The wrist of an underwater manipulator turns at up to 20 rpm on a stainless spindle of 39.94 mm diameter, carried by two plain bearings in an aluminium sleeve. Each bearing has a seat of 46 mm bore, 11.5 mm deep, at one end of the sleeve, and must stand 0.5 mm out of it, as its end face also takes the thrust, up to 1.1 kN. If the arm pushes its fingertips against a rock, one bearing sees 5 kN across. The spindle carries three O-rings that stand out to 41.2 mm diameter, and it is pushed in through a bearing with them on. The O-rings sit between the two bearings and keep the hydraulic oil there, so both bearings stand in sea water. Two are needed a year.

Phosphor bronze stands sea water, runs well on greased stainless steel and bears high pressure at low speed. No oil reaches the bearings, so both are packed with waterproof grease at assembly, and again whenever the spindle is out. In sea water bronze also makes the aluminium beside it corrode, so the seats are coated with jointing compound before the bushes are pressed in. The bush is turned from bar, parted off and faced.

It is 12 mm long, so in an 11.5 mm seat it stands out by the 0.5 mm asked. Outside it measures 46.08 mm for a press fit, and a slim taper over the first millimetre starts it straight. The bore is made 40.08 mm. The sleeve's aluminium gives a little too, so the bore closes by about 0.06 mm when pressed in, which leaves 0.08 mm of running play.

The outer end of the bore opens at 20° over 2 mm, to 41.5 mm. That is wider than the O-rings stand, so they are squeezed in gradually and not cut. This leaves 10 mm of plain bore: 5,000 / (40 × 10) = 12.5 MPa, which is modest for bronze. The end face keeps about 310 mm² for thrust, or 3.5 MPa.

The model, in CadQuery:

```python
"""Bush."""

from math import radians, tan
import cadquery as cq

JOURNAL_D = 40
BUSH_D = 46
BUSH_L = 12
BUSH_PRESS = 0.08  # the bore is larger by as much, and closes as the bush goes in
SEAL_LEAD, SEAL_LEAD_ANGLE = 2, 20  # lead-in for the spindle's O-rings, to ISO 3601-2
SEAL_RISE = SEAL_LEAD * tan(radians(SEAL_LEAD_ANGLE))

BORE_R = (JOURNAL_D + BUSH_PRESS) / 2
OUTER_R = (BUSH_D + BUSH_PRESS) / 2

result = (
    cq.Workplane("XZ")
    .polyline([
        (BORE_R, 0),
        (BUSH_D / 2 - 0.5, 0),
        (OUTER_R, 1),
        (OUTER_R, BUSH_L),
        (BORE_R + SEAL_RISE, BUSH_L),
        (BORE_R, BUSH_L - SEAL_LEAD),
    ])
    .close()
    .revolve(360, (0, 0), (0, 1))
)
```
